This is the last turning piece of a welding robot, where the customer's tool bolts on. Its front must follow ISO 9409-1-40-4-M6: four M6 on Ø40 at 45°, a Ø6 pin hole on the same circle at 90°, a Ø25 register and Ø50 outside.

From the front face to the rear:
- The wrist's housing ends at 7 mm.
- A seal lip runs on Ø50 from 8.5 to 12.5 mm.
- A bearing, 40 × 65 × 10, lies from 13 to 23 mm.
- At 20 mm a 5.5 mm disc is screwed on. Its front 3.5 mm, Ø39.8, enters the bearing, and its Ø47 lip holds the inner ring through a 0.5 mm shim. Then comes a gear cup with a 3 mm base and a Ø10 centring hole. Six M5 on Ø19, from 0°, hold both.

The load is 20 kg, its centre up to 60 mm ahead and 50 mm off the axis; drive torque peaks at 44 N m. Grease behind must not reach the tool. A zero mark is needed. 1,200 a year.

The standard fixes the front and the bearing fixes the middle, so the work lies in fitting threads from both sides into a short piece. It is turned from C45 in two chuckings: the threads are shallow and carry the tool, and the seal needs steel to run on.

The Ø50 head is 13 mm long and ends as the bearing's shoulder. The bearing sits on a Ø40 journal, 7 mm long, and overhangs it by 3 mm, so the disc behind can clamp it. A Ø10 stub, 8 mm long, centres the gear cup.

All holes are blind, which keeps the grease in. The M6 threads are 8.5 mm deep, and their drill, which needs a 140° point, stops 0.6 mm short of the bearing's shoulder; a 118° point would reach it. The M5 threads from behind are 9.3 mm deep, and their drill stops 1.5 mm before the Ø25 register's floor, which is 6 mm deep.

The pin hole is reamed and held to 0.03 mm from face and register, as tools enter both together. A drilled dot on the rim marks zero.

The part in CadQuery (millimetres):

```python
"""Tool flange. z runs forward along its axis; the front face is at z = 105 and the rear end at z = 77."""

import math
import cadquery as cq

FLANGE_X = 105
SLIP = 0.04  # a pilot's clearance, off the shaft
TIGHT = 0.01  # a bearing's interference, on the ground shaft or off the bored seat; twice this in large aluminium seats
EDGE = 0.3  # chamfer of turned edges
PITCH = {3: 0.5, 4: 0.7, 5: 0.8, 6: 1, 8: 1.25, 10: 1.5, 12: 1.75, 16: 2}


def polar(r, angle):
    return r * math.cos(math.radians(angle)), r * math.sin(math.radians(angle))


def ring(d, count, first=0):
    return [polar(d / 2, first + 360 * k / count) for k in range(count)]


NOSE_X = 92
CUP_X = 79.5
REAR_X = CUP_X - 2.5
TWIST_CUP_HOLES = ring(19, 6)
JOURNAL_X = CUP_X + 5.5
JOURNAL_R = (10 - SLIP) / 2
SEAT_R = (40 + TIGHT) / 2
FLANGE_R = 50 / 2
BORE_R = 25 / 2
BORE_FLOOR = FLANGE_X - 6
TOOL_HOLES = ring(40, 4, 45)  # ISO 9409-1-40-4-M6
TOOL_PIN = (0, 20)


def holes(plane, points, steps):
    """Cutters for round holes that go down from a plane, with steps of (diameter, depth)."""
    mouth = steps[0][0] / 2
    profile = [(0, 1), (mouth, 1)] + [(d / 2, -depth) for d, depth in steps]
    cutter = cq.Workplane("XZ").polyline(profile).close().revolve(360, (0, 0, 0), (0, 1, 0)).solids().val()
    return cq.Workplane(plane).pushPoints(points).eachpoint(lambda loc: cutter.moved(loc), True)


def tapped(plane, points, d, depth):
    drill, deep = d - PITCH[d], depth + 3 * PITCH[d]
    return holes(plane, points, [(d, depth), (drill, depth), (drill, deep), (0, deep + 0.18 * drill)])


def reamed(plane, points, d, depth):
    drill, deep = d - 0.2, depth + 1
    return holes(plane, points, [(d, deep), (drill, deep), (0, deep + 0.18 * drill)])


front = cq.Plane(origin=(0, 0, FLANGE_X), xDir=(1, 0, 0), normal=(0, 0, 1))
back = cq.Plane(origin=(0, 0, JOURNAL_X), xDir=(1, 0, 0), normal=(0, 0, -1))
side = cq.Plane(origin=(FLANGE_R, 0, 0), xDir=(0, 1, 0), normal=(1, 0, 0))

# each free edge is chamfered
flange = (
    cq.Workplane("XZ")
    .polyline([
        (0, REAR_X),
        (JOURNAL_R - EDGE, REAR_X),
        (JOURNAL_R, REAR_X + EDGE),
        (JOURNAL_R, JOURNAL_X),
        (SEAT_R - EDGE, JOURNAL_X),
        (SEAT_R, JOURNAL_X + EDGE),
        (SEAT_R, NOSE_X),
        (FLANGE_R - EDGE, NOSE_X),
        (FLANGE_R, NOSE_X + EDGE),
        (FLANGE_R, FLANGE_X - EDGE),
        (FLANGE_R - EDGE, FLANGE_X),
        (BORE_R + EDGE, FLANGE_X),
        (BORE_R, FLANGE_X - EDGE),
        (BORE_R, BORE_FLOOR),
        (0, BORE_FLOOR),
    ])
    .close()
    .revolve(360, (0, 0, 0), (0, 1, 0))
    .cut(tapped(front, TOOL_HOLES, 6, 8.5))
    .cut(reamed(front, [TOOL_PIN], 6, 7))
    .cut(tapped(back, TWIST_CUP_HOLES, 5, 9.3))
    # One of two dots that stand in line across a joint at its zero
    .cut(holes(side, [(0, FLANGE_X - 4)], [(2, 0.6), (0, 0.6 + 0.3 * 2)]))
)

result = flange
```
